- Shell of a conveyor drum, used at both ends of two sloping belts.
- The belt is 305 mm wide and 2 mm thick, with 25 mm cleats. It must keep to the middle by itself.
- The gearmotor turns at 35 rpm; the belt should run at about 7 m/min.
- Below the drum, the cleats must clear a pan 83 mm under the axis.
- An end disc, 58.4 mm in diameter and 8 mm thick, sits flush in each end. The discs carry the shaft.
- Peak torque is 44 N m, and the belt pulls on the drum with about 2 kN in all.
- Food room, wiped with detergent.
- Four a machine make 160 a year.

Belt speed sets the diameter. A standard 63.5 mm tube with the 2 mm belt gives π x 65.5 x 35 = 7.2 m/min at the middle of the belt's thickness. The cleats then reach 59 mm from the axis, well clear of the pan.

The shell is 305 mm long, as wide as the belt, with a 3 mm wall. Spread over it, 2 kN bends it with about 72 N m, or 9 MPa.

To centre the belt, the last 45 mm at each end taper by 0.4 mm in radius, leaving a cylindrical middle. Each end is bored to 58.5 mm for 8 mm. That is 1 mm over the tube's own bore, so the disc stops against a small step and sits flush, and 2.1 mm of wall remains to weld to. Facing, taper and seat are turned together at each end of 304 tube.

CAD program (OpenSCAD, mm):

```openscad
// Wide drum.

$fn = 96;

DRUM_D = 63.5;
DRUM_WALL = 3;
CROWN = 0.4;
CROWN_L = 45;
DISC_D = 58.5;
DISC_T = 8;
WIDE_BELT = 305;

// Crowned by a taper at each end, and bored for its discs.
module drum_shell(width) {
    r = DRUM_D / 2;
    half = width / 2;
    end = [
        [r, half - CROWN_L],
        [r - CROWN, half],
        [DISC_D / 2, half],
        [DISC_D / 2, half - DISC_T],
        [r - DRUM_WALL, half - DISC_T]
    ];
    rotate_extrude()
        polygon(concat(end, [for (i = [len(end) - 1 : -1 : 0]) [end[i][0], -end[i][1]]]));
}

drum_shell(WIDE_BELT);
```
